One part is to hold both drives of a cat toy car. Datum: the wheel axis in the car's middle plane; X up the gear train, Z outward, in mm. The second drive is the first turned 180° about X.

Per drive:
- Motor: 10 round, 8 over flats, 15 long, with a 4 mm nose. Axis (14.61, 6.99), front face at Z 7, flats turned -14° from X.
- Axle: 2 mm, inner end at Z 1, greased. It presses sideways with about 5 N.
- Output gear on the axle: 13.3 across, Z 5.3 to 7.9.
- Gear pins, 1.2 x 12 (±0.5), at X 8.35 and 16.1. The cover's blind holes end at Z 14.7 and 15.5. The gears on them start at Z 5.3 and 8.15.
- Cover: seats at Z 8; screws 1.7 x 12 with heads at Z 14.3, at (24.2, 0) and (4.6, 7.5).

Room: a radius of 8 behind the axle, 28 up the train, 14 to either side. On the lower side neighbours reach into this: the cell's edge at X -0.4, 8.2 from the X axis, from where its top leads away at 41°, the main board's edge at X 19.1, 11.9 from the X axis, and on that board the motor sockets at X 22.7, 9.4 from the X axis, and their plugs at X 23.8, 8.4 from it. On the upper side the roof cuts off the corner, from X 17.5 at the full 14 to X 28 at 4.9. 200,000 a year.

Since the axles run straight in this part, I make it of acetal, which needs no bushes. Injection moulding then sets the inner ends of all shafts in one piece, so only the covers' own holes and seat, the match of the mould's halves and the play in the bores add to the error of the gear centres.

The second drive is the first one turned over, so the part is too: a block 16 mm wide, the same from both sides and parted in the middle. Each motor slides in from the side away from its gears, with 0.1 mm of play round the can at its front and, through the pocket's draft, 0.24 mm at its rear. A 4.08 mm hole centres its nose in a 1 mm wall.

The axle bores are 2.15 mm and stop short of each other. The pin holes end at Z 2 and 2.8. That leaves 12.7 mm to the covers' holes, so even the longest pin, 12.5 mm, fits and stays shut in.

A 13.6 mm well clears the output gear. Further pockets lighten the block down to a 3 mm web. The screws bite 5.7 mm deep.

The model, in CadQuery:

```python
"""Gear carrier. Holds both motors head to tail; it is the same from both sides."""

from math import cos, radians, sin, sqrt, tan
import cadquery as cq

DRAFT = 1
LEAST_DRAFT = 0.6
MODULE = 0.4
MESH_IN = 0.05  # the centres stand closer by this, as the load pushes the gears apart in their bores
STAGES = ((9, 27), (9, 30), (10, 32))  # pinion and wheel from the motor on, 32 to 1 in all
CENTRES = [MODULE * (pinion + wheel) / 2 - MESH_IN for pinion, wheel in STAGES]
MOTOR_BEARING = 102
MOTOR_TURN = 14  # so turned, one of a motor's solder tags lies outside the other side's gear cover, and one in a relief under it
SECOND_AT, FIRST_AT = (CENTRES[2], 0), (CENTRES[2] + CENTRES[1], 0)
MOTOR_AT = (FIRST_AT[0] + CENTRES[0] * cos(radians(MOTOR_BEARING)), CENTRES[0] * sin(radians(MOTOR_BEARING)))
CASE_R, CASE_KNEE = 7.8, 86  # the case is round about the axle up to this angle, and then leaves room for the cell
CARRIER_CORNERS = ((12.5, 12.9), (19.2, 11.2), (27, 0), (19.2, -11.2), (12.5, -12.9))
CARRIER_W, WEB_T, BOSS_TOP, OUTPUT_ROOM_D = 8, 3, 5.15, 13.6
CARRIER_POCKETS = (((3, 5.2), (7.4, 5.2), (10.4, 2.1), (13.6, 1.3)), ((18, 1.2), (21.2, 5), (22.5, 3.2)))  # halves of their outlines
COVER_OUT = 14.3
COVER_SCREWS, CORING_AT = ((24.2, 0), (4.6, 7.5)), (7.4, 8.3)
GEAR_PIN_D = 1.2
GEAR_PINS = ((FIRST_AT, 2.8), (SECOND_AT, 2))  # with the floors of their holes in the carrier
AXLE_D = 2
AXLE_IN = 1
RUN, PRESS = 0.15, 0.02  # play of a running bore, grip of a moulded bore
MOTOR_D = 10
MOTOR_FLATS = 8
MOTOR_L = 15
MOTOR_NOSE_D = 4
MOTOR_FACE = MOTOR_L - CARRIER_W
MOTOR_PLAY = 0.1
SCREW_L = 12
PILOT_D = 1.35


def turned(*points):
    """A round solid about Z from its outline of (radius, z) points."""
    return cq.Workplane("XZ").polyline(points).close().revolve(360, (0, 0, 0), (0, 1, 0))


def post(d, tip, root, draft=DRAFT):
    """A round boss of diameter d at its tip, which thickens toward its root."""
    return turned((0, tip), (d / 2, tip), (d / 2 + abs(root - tip) * tan(radians(draft)), root), (0, root))


def bore(d, mouth, floor, lead=0.3):
    """A hole with a lead-in chamfer at its mouth."""
    way = 1 if floor > mouth else -1
    return turned((0, mouth), (d / 2 + lead, mouth), (d / 2, mouth + way * lead), (d / 2, floor), (0, floor))


def polar(radius, angle):
    return radius * cos(radians(angle)), radius * sin(radians(angle))


def case_outline(corners):
    """The outline of the gear carrier: an arc round the axle, then these corners."""
    knees = [polar(CASE_R, way * CASE_KNEE) for way in (1, -1)]
    points = [knees[0], *corners, knees[1]]
    outline = cq.Sketch()
    for start, end in zip(points, points[1:]):
        outline = outline.segment(start, end)
    return outline.arc(knees[1], (-CASE_R, 0), knees[0]).assemble().vertices().fillet(2.4)


def motor_outline(grow=0):
    r, y = MOTOR_D / 2 + grow, MOTOR_FLATS / 2 + grow
    x = sqrt(r**2 - y**2)
    return (
        cq.Sketch()
        .segment((x, y), (-x, y))
        .arc((-x, y), (-r, 0), (-x, -y))
        .segment((-x, -y), (x, -y))
        .arc((x, -y), (r, 0), (x, y))
        .assemble()
    )


def motor_room():
    """The motor's pocket, open at the far side, and the hole that centres its nose."""
    widening = MOTOR_L * tan(radians(0.55))
    return (
        cq.Workplane("XY", origin=(0, 0, MOTOR_FACE))
        .placeSketch(
            motor_outline(MOTOR_PLAY),
            motor_outline(MOTOR_PLAY + widening).moved(cq.Location(cq.Vector(0, 0, -MOTOR_L))),
        )
        .loft()
        .union(bore(MOTOR_NOSE_D + 0.08, MOTOR_FACE, CARRIER_W))
        .rotate((0, 0, 0), (0, 0, 1), -MOTOR_TURN)
        .translate((*MOTOR_AT, 0))
    )


half = (
    cq.Workplane("XY")
    .placeSketch(case_outline(CARRIER_CORNERS))
    .extrude(CARRIER_W, taper=LEAST_DRAFT)
    .cut(post(OUTPUT_ROOM_D, WEB_T / 2, CARRIER_W, LEAST_DRAFT))
)
for corners in CARRIER_POCKETS:
    outline = [*corners, *[(x, -y) for x, y in corners[::-1]], corners[0]]
    pocket = (
        cq.Workplane("XY", origin=(0, 0, CARRIER_W))
        .placeSketch(cq.Sketch().polygon(outline).vertices().fillet(0.7))
        .extrude(-(CARRIER_W - WEB_T / 2), taper=LEAST_DRAFT)
    )
    half = half.cut(pocket)
for x, y in (CORING_AT, (CORING_AT[0], -CORING_AT[1])):
    half = half.cut(post(1.7, WEB_T / 2, CARRIER_W, LEAST_DRAFT).translate((x, y, 0)))
half = half.union(post(AXLE_D + 2.8, BOSS_TOP, 0))
half = half.cut(bore(AXLE_D + RUN, BOSS_TOP, AXLE_IN - 0.4))
half = half.union(post(GEAR_PIN_D + 2.2, BOSS_TOP, 0).translate((*SECOND_AT, 0)))
for (at, floor), mouth in zip(GEAR_PINS, (CARRIER_W, BOSS_TOP)):
    half = half.cut(bore(GEAR_PIN_D - PRESS, mouth, floor, 0.2).translate((*at, 0)))
for x, y in (*COVER_SCREWS, (COVER_SCREWS[1][0], -COVER_SCREWS[1][1])):
    half = half.cut(bore(PILOT_D, CARRIER_W, COVER_OUT - SCREW_L - 1).translate((x, y, 0)))

carrier = half.union(half.rotate((0, 0, 0), (1, 0, 0), 180))
for turn in (0, 180):
    carrier = carrier.cut(motor_room().rotate((0, 0, 0), (1, 0, 0), turn))

result = carrier
```
